At a robot's elbow a motor stands out from a flat plate, within reach of people and splashes, and needs a cover; 400 are made a year. Measured from the plate and the motor's axis, the motor is 90 mm square and 150 mm long, and its plugs stand out to 55.8 mm on the +x side, the farther one ending 145 mm from the plate. Motor and plugs are themselves sealed to IP67. The plate offers M4 threads at (−10, ±63) and (40, ±63), and two leads of 7 and 5 mm come in along it from +x.

The motor sets a deep, narrow cup: 170 mm high on an opening only 107 mm wide. Formed sheet would thin badly at that depth, so the cover is injection-moulded in green ABS with an even 2.5 mm wall.

It reaches 65 mm from the axis on the plug side and 56 mm on the others. The walls taper by 1.6° for release. That costs about 4 mm at the far plug and still leaves it 2.6 mm. The end clears the motor by 17.5 mm.

Ears 3 mm thick run along both sides at the rim, each with two 4.5 mm holes, so the screws are driven from outside. The leads pass through a notch 18 mm high, open at the rim. Some splashes can enter there, and the sealed motor and plugs withstand them. Everything faces along the draw, so the mould needs no slides, which matters at 400 a year.

CAD program (CadQuery, mm):

```python
"""J3 motor cover."""

import cadquery as cq

J3_COVER_BOLTS = [(-10, 63), (40, 63), (40, -63), (-10, -63)]
BOLT_HOLE = 4.5
MOULD_WALL, EAR = 2.5, 3
J3_COVER = (56, 170)


def pad(u0, u1, v0, v1, radius, height, taper):
    """A drafted block with rounded corners, standing on the XY plane."""
    sketch = cq.Sketch().rect(u1 - u0, v1 - v0).vertices().fillet(radius)
    return (
        cq.Workplane("XY", origin=((u0 + u1) / 2, (v0 + v1) / 2, 0))
        .placeSketch(sketch)
        .extrude(height, taper=taper)
    )


def j3_cover_body(wall):
    half = J3_COVER[0] - wall
    body = pad(-half, half + 9, -half, half, 15 - wall, J3_COVER[1] - wall, 1.6)
    return body.faces(">Z").edges().fillet(8 - wall)


def cover_notch():
    """The slot in a cover's rim where its leads enter."""
    return (
        cq.Workplane("YZ", origin=(J3_COVER[0] + 9 - 6, 0, 0))
        .polyline([(-13, -1), (13, -1), (11, 18), (-11, 18)])
        .close()
        .extrude(8)
        .edges("|X")
        .edges(">Z")
        .fillet(6)
    )


cover = j3_cover_body(0)
for v in (J3_COVER_BOLTS[0][1], -J3_COVER_BOLTS[0][1]):
    v0, v1 = sorted((v * 0.8, v * 1.11))
    cover = cover.union(
        pad(J3_COVER_BOLTS[0][0] - 7, J3_COVER_BOLTS[1][0] + 7, v0, v1, 5, EAR, 2)
    )

bolt_holes = (
    cq.Workplane("XY")
    .pushPoints(J3_COVER_BOLTS)
    .circle(BOLT_HOLE / 2)
    .extrude(EAR)
)

result = cover.cut(j3_cover_body(MOULD_WALL)).cut(cover_notch()).cut(bolt_holes)
```
